A pool robot's motor reverses about 36,000 times a year, yet its pump must always push water upward. We need the impeller: about 13 m³/h against 1.6 kPa at 2,500 rpm, with 0.19 N m available. Heights are from the robot's floor level, in mm. The vertical shaft is 8 across with a flat 3 from its axis, ends at 228, and has an M4 thread in its top. A seal housing below ends at 207.5. The bowl round the impeller runs from 217 to 245 and is 64.7 across at its narrowest. An outlet grille starts at 260, with three legs down to 245.5 outside radius 29.6. The impeller is fitted from above through a 63 opening. The moulds allow four moving side pieces. Chlorinated water, 5 to 36 °C; 20,000 a year.

Blades that change their pitch at each reversal meet the need without any added mechanism. Four flat blades stand on living hinges, 0.3 mm thick. Each reaches 25 mm above its hinge and 8 mm below, so water pushes the upper part back, 71° either way, until the blade rests on a rib of the drum. The low edge then leads, and water goes up.

The folded pitch is 19°. At 13 m³/h, water rises through the ring between drum and bowl at 1.4 m/s, while the blade's middle moves at 6 m/s: an inflow angle of 13°, which leaves 6° of incidence.

Unfilled PP is chosen because it survives repeated folding; the hinge life is still to be tested. Four mould jaws form the blades standing, and the melt flows across the hinges.

The radius is 31.4 mm, which just passes the opening. The drum is 30 mm across, with a flatted bore and a seat for the screw.

The part in CadQuery (millimetres):

```python
"""Impeller. Four blades on living hinges, drawn standing, as they are moulded.

The water lays them back on their seats, so that they are pitched to pump upward whichever way the motor turns."""

import cadquery as cq
from math import asin, cos, degrees, radians, sin, tan

WALL = 2.5
DRAFT = 1
CLEAR_D = 4.3
MOTOR_SHAFT_TOP = 228
IMPELLER_Z, IMPELLER_R, IMPELLER_HUB_R, IMPELLER_BOSS_R, IMPELLER_WALL, DRUM_Z, BLADES = 208, 31.4, 15, 6.3, 2, 210, 4
BLADE_Z, BLADE_DROOP, BLADE_FOLD = 232.5, 12, 71  # the hinge lines meet on the axis at BLADE_Z and fall outward; a blade folds so far each way
BLADE_AHEAD, BLADE_BEHIND, BLADE_TAIL_R = 8, 25, 31  # its reach on either side of the hinge line; standing, its tail passes the grille's legs
BLADE_T, BLADE_BEVEL, BLADE_ROOT, BLADE_SWEEP = 2.2, 30, 5, 5
FILM_T, FILM_LAND, HEEL_T = 0.3, 1.5, 1.8  # a blade's living hinge
BLADE_NOSE = [(IMPELLER_HUB_R + 1, FILM_LAND / 2), (IMPELLER_HUB_R + 1 + BLADE_SWEEP, -BLADE_AHEAD)]  # the swept edge that hangs beside the drum


def slope(angle):
    return tan(radians(angle))


def peg(d, z0, z1, draft=DRAFT):
    """A round boss or hole: d across at z0, narrowing toward z1; a negative draft widens it."""
    radii = (d / 2, d / 2 - abs(z1 - z0) * slope(draft))[:: 1 if z1 > z0 else -1]
    return cq.Workplane(obj=cq.Solid.makeCone(*radii, abs(z1 - z0), cq.Vector(0, 0, min(z0, z1))))


def polar(r, angle):
    return r * cos(radians(angle)), r * sin(radians(angle))


def brick(x0, x1, y0, y1, z0, z1, draft=0):
    return (
        cq.Workplane("XY", origin=(0, 0, z0))
        .moveTo((x0 + x1) / 2, (y0 + y1) / 2)
        .rect(x1 - x0, y1 - y0)
        .extrude(z1 - z0, taper=draft)
    )


def ring_of(body, count, start=0):
    return cq.Workplane("XY").newObject(
        [body.val().rotate((0, 0, 0), (0, 0, 1), start + 360 * k / count) for k in range(count)]
    )


def on_hinges(body, lift=0):
    """A shape drawn with x along a blade's hinge line and y up the standing blade, put at each blade."""
    along, fall = polar(1, BLADE_DROOP)
    hinge = cq.Plane(origin=(0, 0, BLADE_Z + lift), xDir=(along, 0, -fall), normal=(0, -1, 0))
    return ring_of(cq.Workplane(obj=body.val().moved(cq.Location(hinge))), BLADES, 45)


def valleys(flank, depth, lift=0):
    """The room over four valleys, whose floors lie so deep under the hinge lines and whose flanks rise at that angle."""
    reach = 2 * IMPELLER_HUB_R
    edge = reach * slope(flank) - depth
    valley = (
        cq.Workplane("YZ", origin=(-1, 0, 0))
        .polyline([(-depth, 0), (edge, reach), (reach, reach), (reach, -reach), (edge, -reach)])
        .close()
        .extrude(reach + 1)
    )
    return on_hinges(valley, lift)


def under_roof(body, lift=0):
    return body.cut(valleys(BLADE_DROOP - DRAFT, FILM_LAND / 2, lift))


def shaft_flat(play, z0, z1, draft):
    """The room for the motor's flattened shaft: it has so much play at z1, and is wider at z0."""
    grown = play + (z1 - z0) * slope(draft)
    r, flat = 4 + grown, 3 + grown
    corner = (r ** 2 - flat ** 2) ** 0.5
    return (
        cq.Workplane("XY", origin=(0, 0, z0))
        .moveTo(flat, corner)
        .threePointArc((-r, 0), (flat, -corner))
        .close()
        .extrude(z1 - z0, taper=draft)
    )


def make_impeller_hub():
    """A drum, open below, with a rib between each two blades: the seat of one or the other."""
    top = BLADE_Z + 10
    rib = brick(BLADE_ROOT, IMPELLER_HUB_R - 0.3, -1.2, 1.2, BLADE_Z - 2, top, DRAFT).cut(
        valleys(90 - BLADE_FOLD, BLADE_T / 2 / sin(radians(BLADE_FOLD)))
    )
    room = under_roof(peg(2 * (IMPELLER_HUB_R - IMPELLER_WALL), DRUM_Z, top), -WALL).cut(
        peg(2 * IMPELLER_BOSS_R, DRUM_Z, top, -DRAFT)
    )
    return (
        under_roof(peg(2 * IMPELLER_HUB_R, BLADE_Z, DRUM_Z, 0.5))
        .union(ring_of(rib, BLADES))
        .cut(room)
        .cut(shaft_flat(0.04, IMPELLER_Z, MOTOR_SHAFT_TOP, 0.5))
        .cut(cq.Workplane("XY", origin=(0, 0, MOTOR_SHAFT_TOP - 1)).circle(CLEAR_D / 2).extrude(top - MOTOR_SHAFT_TOP + 1))
        .cut(peg(8.5, MOTOR_SHAFT_TOP + WALL, top, -DRAFT))
    )


def make_blade():
    """A flat plate, bevelled all round; along its hinge it has a blunt heel, which bears on the drum."""
    def tip(ahead):
        """A point of the edge that runs along the bowl when the blade is folded."""
        down, aside = polar(ahead, BLADE_FOLD)
        return ((IMPELLER_R ** 2 - aside ** 2) ** 0.5 + down * sin(radians(BLADE_DROOP))) / cos(radians(BLADE_DROOP)), -ahead

    foot, bevel = FILM_LAND / 2, (HEEL_T - FILM_T) / 2 / slope(BLADE_BEVEL)
    tail_angle = degrees(asin(BLADE_BEHIND / BLADE_TAIL_R))
    level, tail = polar(IMPELLER_R, BLADE_DROOP), polar(BLADE_TAIL_R, tail_angle)

    def outline(z):
        return (
            cq.Workplane("XY", origin=(0, 0, z))
            .moveTo(*tail)
            .lineTo(BLADE_ROOT, BLADE_BEHIND)
            .lineTo(BLADE_ROOT, foot)
            .lineTo(*BLADE_NOSE[0])
            .lineTo(*BLADE_NOSE[1])
            .lineTo(*tip(BLADE_AHEAD))
            .threePointArc(tip(BLADE_AHEAD / 2), tip(0))
            .lineTo(*level)
            .threePointArc(polar((IMPELLER_R + BLADE_TAIL_R) / 2, (BLADE_DROOP + tail_angle) / 2), tail)
            .close()
        )

    def heel_outline(x, y):
        x0, x1, y0, y1 = BLADE_ROOT + x, IMPELLER_HUB_R, foot + y, foot + 2 * bevel
        return [(x0, y0), (x1, y0), (x1, y1), (x0, y1)]

    heel = (
        cq.Workplane("XY", origin=(0, 0, FILM_T / 2))
        .polyline(heel_outline(0, 0))
        .close()
        .workplane(offset=(HEEL_T - FILM_T) / 2)
        .polyline(heel_outline(bevel, 0.2))
        .close()
        .loft(ruled=True)
    )
    return (
        outline(0)
        .extrude(FILM_T / 2)
        .union(outline(FILM_T / 2).extrude((BLADE_T - FILM_T) / 2, taper=90 - BLADE_BEVEL))
        .union(heel)
        .mirror("XY", union=True)
    )


film = brick(BLADE_ROOT, IMPELLER_HUB_R, -FILM_LAND, FILM_LAND / 2, -FILM_T / 2, FILM_T / 2)

result = make_impeller_hub().union(on_hinges(film)).union(on_hinges(make_blade()))
```
